A blade antenna sits under a tapered plastic radome on the front of an equipment box. This part closes the radome's open end and carries the antenna, so that the two come off the box as one unit.

The radome is moulded ASA. Its mouth is 65 × 212 mm with 28 mm corner radii and narrows inward with 1° of draft, and 8 mm inside it a step narrows the room by 2.5 mm all round. A foam seal under the radome's lip needs a 2 mm gap to the box wall.

From the centre of the mouth, the antenna has M5 threads at ±70 mm along the long axis and a Ø9 mm socket in the middle. Screws come through the box's 2 mm wall. The antenna weighs 0.22 kg. Outdoor use, 200 a year.

Using the radome's own plastic, ASA, means both expand alike and take the same adhesive, so the base is bonded into the mouth. Before that, the antenna's foot is glued to the base: its screws come from inside the box, and once they are out only this bond keeps it from lying loose in the radome.

It is 10 mm thick. Of that, 8 mm fills the mouth up to the step, and 2 mm stands proud. When the screws are tightened this lands on the box wall and sets the seal's gap, whatever the torque.

The outline is 64.4 × 211.4 mm, 0.3 mm inside the mouth all round for the adhesive. The radome's draft takes 0.14 mm of that over the 8 mm, so 0.16 mm is left at the step. Two 5.5 mm holes at ±70 mm pass the antenna's screws, and a 12 mm hole clears its socket.

A flat plate with straight edges needs no mould: it is routed from sheet, and the screw holes are drilled in a jig. It must not be laser-cut: ASA this thick melts and chars, and its fumes contain hydrogen cyanide.

CAD program (CadQuery, mm):

```python
"""Upper radome base."""

import cadquery as cq

SIDES = (-1, 1)
CLEAR = {3: 3.4, 4: 4.5, 5: 5.5, 6: 6.6, 8: 9, 12: 12.2, 16: 16.2, 20: 20.2}
RADOME_BASE_T, RADOME_BOND = 10, 0.3  # a base of the radome's own plastic, bonded into its lip
UPPER_RADOME = dict(z=82, root=(65, 212, 28), tip=(34, 122, 16.5), length=236, nose=16, screws=70)
FEED_HOLE_D = 12  # for the antenna's socket


def grown(size, by):
    return size[0] + 2 * by, size[1] + 2 * by, size[2] + by


sizes = UPPER_RADOME
width, height, radius = grown(sizes["root"], -RADOME_BOND)

result = (
    cq.Workplane("XY")
    .box(width, height, RADOME_BASE_T, centered=(True, True, False))
    .edges("|Z")
    .fillet(radius)
    .faces(">Z")
    .workplane(origin=(0, 0, RADOME_BASE_T))
    .pushPoints([(0, way * sizes["screws"]) for way in SIDES])
    .hole(CLEAR[5])
    .faces(">Z")
    .workplane(origin=(0, 0, RADOME_BASE_T))
    .hole(FEED_HOLE_D)
)
```
